The slewing gear of a palletizer runs under its turntable, in a dusty hall. Two of these guards, one on each side, hang from the turntable and enclose the teeth.

- The turntable's edge is an arc of 285 mm radius about the slew axis and one of 100 mm radius about the pinion, 300 mm away, joined by straight tangents.
- Gear ring: 510 mm across its teeth, which lie 10 to 56 mm below the turntable.
- Pinion: 110 mm across its teeth, which lie 8.5 to 58.5 mm below.
- Under this edge, fixed parts of the base begin 75 mm below the turntable.
- The teeth must be inspected and greased without taking the guard off. A cover plate of 140 x 60 mm with two M4 screws, 122 mm apart, closes the opening.
- The guard turns with the table and carries nothing.
- 240 a year, for both sides together.

Nothing loads this guard, so 2 mm DC01 sheet is enough. It is laser-cut, rolled and welded under the turntable. Its line runs 10 mm inside the table's edge, which leaves a ledge for the weld. That still clears the ring's teeth by 18 mm and the pinion's by 33 mm.

The height is 70 mm: below the lowest teeth at 58.5 mm and above the base at 75 mm.

Each guard is half of the outline, split along the line from slew axis to pinion. The window sits in the straight flank, where a flat cover can seal. It is 100 x 40 mm with 6 mm corners, so the cover overlaps it by 20 mm at the ends and 10 mm above and below. Two 5.4 mm holes take M4 clinch nuts, as 2 mm of sheet is too thin to tap.

Window and holes lie at half the height. The same piece turned over therefore fits the other side, and one drawing serves both.

CAD program (build123d, mm):

```python
"""Gear skirt."""

import math
from functools import cache
from build123d import *

UP = (0, 0, 1)
FAR = (0, 1, 0)
BACK = (1, 0, 0)
CENTRE = [(0, 0)]


def both(size):
    return (-size, size)


def grid(xs, ys):
    return [(x, y) for x in xs for y in ys]


def polar(radius, angle, about=(0, 0)):
    return (about[0] + radius * math.cos(math.radians(angle)), about[1] + radius * math.sin(math.radians(angle)))


CLINCH = {4: (5.4, 7.9, 2), 6: (8.7, 11, 4)}  # self-clinching nuts: hole, body, height
MODULE = 5
RING_TEETH = 100
PINION_TEETH = 20
PINION_X = MODULE * (RING_TEETH + PINION_TEETH) / 2
TABLE_R = 285
TAIL_R = 100
SKIRT_T, SKIRT_H, SKIRT_INSET = 2, 70, 10
HATCH_WINDOW = (100, 40)
HATCH_SCREWS = grid(both(61), (0,))
CUT = Mode.SUBTRACT


def face_at(origin, normal=UP, x_dir=None):
    """A work plane. Seen from the near side or the back, its y is up."""
    return Plane(origin, x_dir or (FAR if normal[0] else BACK), normal)


def holes(diameter, points=CENTRE, mode=CUT):
    with Locations(*points):
        Circle(diameter / 2, mode=mode)


def link_outline(r0, r1, length):
    """Two circles on the x axis, joined by their tangents."""
    angle = math.degrees(math.acos((r0 - r1) / length))
    a, b = polar(r0, angle), polar(r1, angle, (length, 0))
    with BuildLine() as edge:
        ThreePointArc(a, (-r0, 0), (a[0], -a[1]))
        Line((a[0], -a[1]), (b[0], -b[1]))
        ThreePointArc((b[0], -b[1]), (length + r1, 0), b)
        Line(b, a)
    make_face(edge.edges())


SKIRT_ANGLE = math.degrees(math.acos((TABLE_R - TAIL_R) / PINION_X))
HATCH_FACE = face_at((*polar((TABLE_R + TAIL_R) / 2 - SKIRT_INSET, SKIRT_ANGLE, (PINION_X / 2, 0)), SKIRT_H / 2), (*polar(1, SKIRT_ANGLE), 0), (*polar(1, 90 + SKIRT_ANGLE), 0))


@cache
def make_gear_skirt():
    """The teeth are inspected and greased through its window.
    As drawn, the origin is on the slew axis, level with the lower edge, 70 below the turntable; x points to the pinion."""
    with BuildPart() as skirt:
        with BuildSketch():
            link_outline(TABLE_R - SKIRT_INSET, TAIL_R - SKIRT_INSET, PINION_X)
            offset(amount=-SKIRT_T, mode=CUT)
            split(bisect_by=Plane.XZ, keep=Keep.BOTTOM)
        extrude(amount=SKIRT_H)
        with BuildSketch(HATCH_FACE):
            RectangleRounded(*HATCH_WINDOW, 6)
            holes(CLINCH[4][0], HATCH_SCREWS, Mode.ADD)
        extrude(amount=2 * SKIRT_T, both=True, mode=CUT)
    return skirt.part


result = make_gear_skirt()
```
